Design the flange at the open end of a vacuum valve's body, where the removable actuator bolts on. The datum is its mating face; depths run from there into the body.

- The actuator's plate, 57 mm across, lies on the mating face. Its 35.9 mm register enters 1.5 mm.
- A 38 × 2 mm FKM O-ring seals the two, with metal contact outside it.
- Four M4 bolts on a 50 mm circle, at 45° to the side port, reach 5 mm deep. Each clamps with about 2,250 N.
- The body's shell, 42.4 mm outside and 39.2 mm inside, ends 3 mm below the datum.
- A 32 mm poppet passes through, and so does the tool that finishes the valve seat.

Vacuum inside reaches 1.3e-9 mbar, with bakes at 150 °C. No gap may trap gas on that side. Annual need: 1,500.

Bolt reach sets the thickness: 5 mm, tapped right through, uses all the thread, and the bolts end flush. The outside matches the plate at 57 mm.

I choose 304 stainless, turned from bar and welded to the shell. A 42.5 mm socket, 2 mm deep, locates the shell. The 36 mm bore leaves a 1.6 mm ledge inside the shell, where the weld can be made from the vacuum side. The same bore centres the register and gives the poppet 2 mm a side.

The O-ring groove runs from 38 to 43.2 mm across and is 1.5 mm deep, for 25% squeeze. The ring rests on the inner wall, where vacuum draws it. There is 1.5 mm of metal between groove and socket, and 1.4 mm between groove and bolt threads.

Welding can pull these faces out of true, so facing, boring, grooving and tapping follow it.

The model, in CadQuery:

```python
"""Body flange. Z = 0 is the face towards the shell; the mating face, the brief's datum, is at Z = 5."""

import cadquery as cq

EDGE, PLAY = 0.3, 0.1  # broken edges; play on the diameter in weld sockets and registers
SHELL_D = 42.4
FLANGE_D = 57
BODY_FLANGE_T = 5
BODY_CHAMFER = 0.8
BODY_BORE = 36
SHELL_SOCKET = 2
BOLT_CIRCLE, BOLTS, BOLT_START = 50, 4, 45
BOLT_D = 4
BONNET_GROOVE = (38, 43.2, 1.5)

result = (
    cq.Workplane("XY")
    .circle(FLANGE_D / 2)
    .circle(BODY_BORE / 2)
    .extrude(BODY_FLANGE_T)
    .faces("<Z")
    .edges(cq.selectors.RadiusNthSelector(-1))
    .chamfer(BODY_CHAMFER)
    .faces(">Z")
    .edges()
    .chamfer(EDGE)
    .faces("<Z")
    .workplane(origin=(0, 0, 0))
    .circle((SHELL_D + PLAY) / 2)
    .cutBlind(-SHELL_SOCKET)
    .faces(">Z")
    .workplane(origin=(0, 0, BODY_FLANGE_T))
    .circle(BONNET_GROOVE[1] / 2)
    .circle(BONNET_GROOVE[0] / 2)
    .cutBlind(-BONNET_GROOVE[2])
    .polarArray(BOLT_CIRCLE / 2, BOLT_START, 360, BOLTS)
    .circle(BOLT_D / 2)  # M4
    .cutThruAll()
)
```
